A cap is needed to hide and shield the wrist screw on each side of a prosthetic hand. Clothing slides over it, and our fitters must get it off again with a small blade.

It sits on a round ear, 17 mm across and 3.5 thick; take the ear's outer face as zero. On that face stands a ring, 11.8 mm outside and 0.8 high. The screw's head, 9 mm across, rises to 1.0 mm at the end of its play and turns against the cap, so they mustn't touch. Two slots go through the ear, opposite each other, 3 mm wide, from radius 5.7 to 7.2. From 2.7 mm depth on they widen outward to 7.8. Behind the ear 0.75 mm are free, and 0.5 at the end of the play.

The cap may stand out by 3 mm. It sees knocks, rain and -20 to 45 °C. Yearly need: 800.

The slots invite two hooks, which need no tool to fit and let go under a blade. PA12 bends far enough for that, and sintering forms hooks and roof in one piece.

The hooks are 0.8 mm thick and 2.6 wide, with barbs that pass the ledges by 0.2 mm, so that they always spring in. They have to bend by 0.4 mm. For that they grow from the roof, in a well 1.4 mm deep, which makes them about 4.8 mm long to the barb's tip: 1.5 × 0.8 × 0.4 / 4.8² = 2.1% strain. From the rim, at 3.4 mm, it would be twice that. Two notches in the rim take the blade. The ramp on the barb rises 0.5 mm over 0.5, which is 45°, and so slides off the ledge with friction under 1. A flatter one that rises 0.15 mm would slide only with friction under 0.15 / 0.5 = 0.3, while PA12 on PA12 can reach 0.4 and more: the cap could jam or lose a hook. The nose below the ramp is kept to 0.4 mm, so that the hooks reach only 0.3 mm behind the ear and 0.2 stay free at the end of the play.

The cap is 17 mm across, like the ear, and 2.4 high with a rounded edge. Its hollow fits round the ring with 0.2 mm a side and clears the screw's head by 0.4 mm.

CAD program (OpenSCAD, mm):

```openscad
// Pivot cap.

$fn = 96;

LEAD_IN = 0.3;
PRY_NOTCH = [3, 0.8];
EAR_R = 8.5;
EAR_T = 3.5;
CAP_T = 2.4;
CAP_SPIGOT = [11.8, 0.8];  // diameter and depth of the spigot
CAP_FIELD = [13.6, 0.2];  // diameter and depth of the sunk face
CAP_ROUND = 1;
CAP_ROOM = 0.6;  // over the spigot: the roof clears the screw's head with the wrist's end play taken up
// two hooks hold each cap
HOOK_R = 7.1;
HOOK_T = 0.8;
HOOK_W = 2.6;
HOOK_BARB = 0.5;
HOOK_LEDGE = 0.8;  // depth of the ledge in the ear
HOOK_RAMP = 0.5;  // as high as the barb is wide, lets the cap be prised off
HOOK_NOSE = 0.4;
HOOK_ROOM = 0.2;  // the barbs pass their ledges by this, and so always spring in
PRINT_PLAY = 0.2;  // a side, where a sintered face runs
eps = 0.01;

hollow = CAP_SPIGOT[1] + CAP_ROOM;
hollow_r = CAP_SPIGOT[0] / 2 + PRINT_PLAY;
inner = HOOK_R - HOOK_T;
catch = HOOK_LEDGE - HOOK_ROOM - EAR_T;
end = catch - HOOK_RAMP - HOOK_NOSE;

// a box centred in x and y that stands on z = 0 and cuts through it
module pocket(x, y, z) {
    translate([-x / 2, -y / 2, -eps])
        cube([x, y, z + eps]);
}

module disc() {
    rotate_extrude()
        hull() {
            square([EAR_R, CAP_T - CAP_ROUND]);
            square([EAR_R - CAP_ROUND, CAP_T]);
            translate([EAR_R - CAP_ROUND, CAP_T - CAP_ROUND])
                circle(CAP_ROUND);
        }
}

module hooks() {
    rotate([90, 0, 90])
        linear_extrude(HOOK_W, center = true)
            for (side = [0, 1])
                mirror([side, 0])
                    polygon([
                        [inner, hollow + eps],
                        [inner, end],
                        [HOOK_R, end],
                        [HOOK_R + HOOK_BARB, catch - HOOK_RAMP],
                        [HOOK_R, catch],
                        [HOOK_R, hollow + eps]
                    ]);
}

module cap() {
    difference() {
        disc();
        translate([0, 0, CAP_T - CAP_FIELD[1]])
            cylinder(h = CAP_FIELD[1] + eps, d = CAP_FIELD[0]);
        translate([0, 0, -eps]) {
            cylinder(h = hollow + eps, r = hollow_r);
            cylinder(h = LEAD_IN + eps, r1 = hollow_r + LEAD_IN + eps, r2 = hollow_r);
        }
        pocket(HOOK_W + 2 * HOOK_BARB, 2 * (HOOK_R + HOOK_BARB), hollow);  // the hooks bend from the roof
        for (y = [-EAR_R, EAR_R])  // a blade lifts the cap here
            translate([0, y, 0])
                pocket(PRY_NOTCH[0], PRY_NOTCH[0], PRY_NOTCH[1]);
    }
    hooks();
}

cap();
```
